Design the inner half of a drone's left aileron. Distances along the hinge are from the aircraft's centre line.

The wing's cut-out starts at 868; the outer half is bonded on at 1,237.5. That half is hollow; its end wall, 2 thick, has an opening 14.2 wide and 4.2 high, centred 24 behind the hinge and 3.5 below it. It takes half of the torque. The joint and the cut-out's end are parallel to the centre line, 4 degrees off square to the hinge. The trailing edge is 56 behind the hinge, where the wing is 18.4 thick.

Fixed lugs 6 wide, with eyes of 7 mm outside diameter, stand at 890 and 1,095. A 3 mm carbon rod passes through them and both halves; it must come out for repair. The lug at 1,095 alone sets the position along the hinge.

The pushrod's fork takes a plate 2 mm thick on a 2 mm pin, 22 below the hinge, at 1,085. It pushes with up to 91 N. Travel is 20 degrees each way. The wing hardly grows with heat, but surfaces run from -15 to 60 °C. 100 a year. All in mm.

A light, closed shape with a horn, slots and a long bore calls for powder printing in PA12. The horn's eye is reamed afterwards and a set-screw hole tapped.

The body is a round nose on the hinge with two straight flanks, hollow, with walls that grow from 0.9 mm at the nose to about 1.7 mm near the trailing edge. It is solid round the lugs, and a 3 mm rib stands under the horn, so the pushrod's 91 N doesn't enter a thin wall. The horn is 2 mm thick and its eye 2.03 mm.

Nylon grows about 0.9 mm over the 205 mm between the lugs for 40 K. The slot at 1,095 is therefore 6.5 mm and locates, while the one at 890 is 10.5 mm and only guides. The inner end starts at 869.5, which leaves 1.5 mm for the same growth.

The rod goes in dry through a 3.3 mm bore, and an M3 set screw beside the horn holds it. At the outer end a peg of 14 x 4 mm goes through the other half's end wall, so that the torque needn't rest on the butt joint alone. The peg follows the hinge, 4 degrees off square to the end face. With a root 3 mm shorter, only 3.5 mm of its 14 mm width would be joined to that face, and the rest would stand up to 0.7 mm clear; the root therefore runs right through this half's own 2 mm end wall, over the peg's whole width. A hole in each end lets the powder out.

The model, in FreeCAD:

```python
"""Left inner aileron, where it lies in the aircraft: x forward from the wing's main spar, y to the left from the centre line, z up from the floor."""

import math
import FreeCAD as App
import Part
from FreeCAD import Vector

SKIN = 1.2
BOND = 0.15  # glue line; also the dry rod's play in its bore, to each side
EYE_PLAY = 0.03  # of the reamed eyes of hinges and linkages
SEAM = 0.5  # gap at the wing root; also the least play of a lug in its slot
LEAD_IN = 0.5
PITCH = {3: 0.5}
FAR = 4000  # reach of a cut that goes through all
STATIONS = (0, 1.25, 2.5, 5, 10, 15, 20, 30, 40, 50, 60, 70, 80, 90, 100)
CLARK_UPPER = (3.5, 5.45, 6.5, 7.9, 9.6, 10.69, 11.36, 11.7, 11.4, 10.52, 9.15, 7.35, 5.22, 2.75, 0)
CLARK_LOWER = (3.5, 1.93, 1.47, 0.93, 0.42, 0.15, 0.03, 0, 0, 0, 0, 0, 0, 0, 0)
WING_ROOT, WING_TIP = (130, 153, 415, 337), (1650, 90, 244, 356)  # y, x of the nose, chord, z of the trailing edge
FLAP_GAP, FLAP_WALL, LUG_WIDTH = 1.5, 0.9, 6
AILERON_FLOATS = (2, 0)  # the flap's room to each side of each lug
HORN_RIB, ROD_SCREW_AT, ROD_SCREW = 3, 5.5, (3, 4)
HORN, HORN_THICK, LINK_PIN = 22, 2, (2, 6)

depth = 1.08  # factor on the section's thickness
end = 1607
flap_start = 868
flap_chord = 56
rod = 3  # hinge rod
lugs = (890, 1095)
horn = 1085  # y of the linkage
AILERON_SPLIT = (flap_start + end) / 2  # printed in two lengths


def station(y):
    """x of the nose, chord, and z of the trailing edge."""
    part = (y - WING_ROOT[0]) / (WING_TIP[0] - WING_ROOT[0])
    return [a + (b - a) * part for a, b in zip(WING_ROOT[1:], WING_TIP[1:])]


def height(x, y, side):
    """z of the inside of a skin."""
    nose, chord, z = station(y)
    heights = CLARK_UPPER if side > 0 else CLARK_LOWER
    curve = Part.BSplineCurve()
    curve.interpolate(Points=[Vector(nose - chord * s / 100, y, z + h * depth * chord / 100) for s, h in zip(STATIONS, heights)],
                      Parameters=[math.sqrt(s) for s in STATIONS])
    points = curve.discretize(121)
    a, b = next((a, b) for a, b in zip(points, points[1:]) if b.x <= x)
    return a.z + (b.z - a.z) * (x - a.x) / (b.x - a.x)


def middle(x, y):
    return Vector(x, y, (height(x, y, 1) + height(x, y, -1)) / 2)


def hinge_x(y):
    nose, chord, _ = station(y)
    return nose - chord + flap_chord


def hinge(y):
    a, b = [middle(hinge_x(v), v) for v in (flap_start, end)]
    return a + (b - a) * ((y - a.y) / (b.y - a.y))


def flap_radius(y):
    a, b = [height(hinge_x(v), v, 1) + SKIN - hinge(v).z for v in (flap_start, end)]
    return a + (b - a) * (y - flap_start) / (end - flap_start)


def hinge_plane(y):
    """On the hinge line: x forward, y along the hinge."""
    a, b = hinge(y), hinge(y + 1)
    along = (b - a).normalize()
    ahead = along.cross(Vector(0, 0, 1)).normalize()
    return App.Placement(a, App.Rotation(ahead, along, ahead.cross(along), "ZXY"))


def on_hinge(shape, y):
    return shape.transformed(hinge_plane(y).toMatrix())


def flap_body(y0, y1, wall=0.0):
    """A round nose on the hinge and two straight flanks to the trailing edge."""
    sections = []
    for y in (y0, y1):
        nose, chord, z = station(y)
        centre, radius, edge = hinge(y), flap_radius(y) - wall, Vector(nose - chord, y, z)
        lip = Vector(0, 0, SKIN)
        if wall:
            edge = edge + (centre - edge) * 0.125
            lip = Vector(0, 0, SEAM)
        top, bottom = centre + Vector(0, 0, radius), centre - Vector(0, 0, radius)
        corners = [bottom, edge - lip, edge + lip, top]
        arc = Part.Arc(top, centre + Vector(radius, 0, 0), bottom).toShape()
        sections.append(Part.Wire([arc] + [Part.makeLine(a, b) for a, b in zip(corners, corners[1:])]))
    return Part.makeLoft(sections, True, True)


# A hollow control surface, slotted for the hinge lugs. Its horn stands on a full rib, next to a lug.
y0, y1 = flap_start + FLAP_GAP, AILERON_SPLIT
slot, bore = rod + 1.5, rod / 2 + BOND
along_hinge = Vector(0, 1, 0)

room = flap_body(y0 + 2, y1 - 2, FLAP_WALL)
for y, play in list(zip(lugs, AILERON_FLOATS)) + [(horn, 0)]:
    width = 3 * LUG_WIDTH + 2 * play
    block = Part.makeBox(flap_chord, width, flap_chord, Vector(-slot - 1.5, -width / 2, -flap_chord / 2))
    room = room.cut(on_hinge(block, y))
rib = Part.makeBox(3 * flap_chord, HORN_RIB, flap_chord, Vector(-1.5 * flap_chord, -HORN_RIB / 2, -flap_chord / 2))
room = room.cut(on_hinge(rib, horn)).removeSplitter()

rod_bore = on_hinge(Part.makeCylinder(bore, FAR, Vector(0, -FAR / 2, 0), along_hinge), y0)
surface = flap_body(y0, y1).cut(rod_bore).cut(room)
for y, play in zip(lugs, AILERON_FLOATS):
    width = LUG_WIDTH + SEAM + 2 * play
    block = Part.makeBox(flap_chord, width, flap_chord, Vector(-slot, -width / 2, -flap_chord / 2))
    surface = surface.cut(on_hinge(block, y))

root = FLAP_WALL + SEAM - flap_radius(horn)
side = -HORN_THICK / 2
outline = [Vector(x, side, z) for x, z in ((0, root), (-16, root + 1.5), (-3, -HORN), (3, -HORN), (0, root))]
arm = Part.Face(Part.makePolygon(outline)).extrude(Vector(0, HORN_THICK, 0))
arm = arm.fuse(Part.makeCylinder(3.2, HORN_THICK, Vector(0, side, -HORN), along_hinge))
arm = arm.cut(Part.makeCylinder((LINK_PIN[0] + EYE_PLAY) / 2, 3 * HORN_THICK, Vector(0, 3 * side, -HORN), along_hinge))
surface = surface.fuse(on_hinge(arm.removeSplitter(), horn))

# the rod goes in dry, and a set screw holds it: core hole, tapped M3
rod_screw = math.copysign(ROD_SCREW_AT, min((horn - y for y in lugs), key=abs))  # beside the horn, away from its lug
core = Part.makeCylinder((ROD_SCREW[0] - PITCH[3]) / 2, HORN, Vector(0, rod_screw, ROD_SCREW[1] / 2 - HORN))
surface = surface.cut(on_hinge(core, horn))

for y, play in zip(lugs, AILERON_FLOATS):
    for mouth in (1.5 * LUG_WIDTH + play, -(LUG_WIDTH + SEAM) / 2 - play):
        cone = Part.makeCone(bore - LEAD_IN, bore + 2 * LEAD_IN, 4 * LEAD_IN, Vector(0, mouth - 4 * LEAD_IN, 0), along_hinge)
        surface = surface.cut(on_hinge(cone, y))

for y in (y0, y1):  # the powder runs out here
    surface = surface.cut(on_hinge(Part.makeCylinder(2.2, 10, Vector(-8, -5, 0), along_hinge), y))

# a peg carries the torque from one length to the next
# its root runs right through the end wall, which lies aslant to the hinge
peg = Part.makeBox(14, 11, 4, Vector(-24 - 7, 2.5 - 1.5 - 5.5, -3.5 - 2))
surface = surface.fuse(on_hinge(peg, AILERON_SPLIT)).removeSplitter()

result = surface
Part.show(result)
```
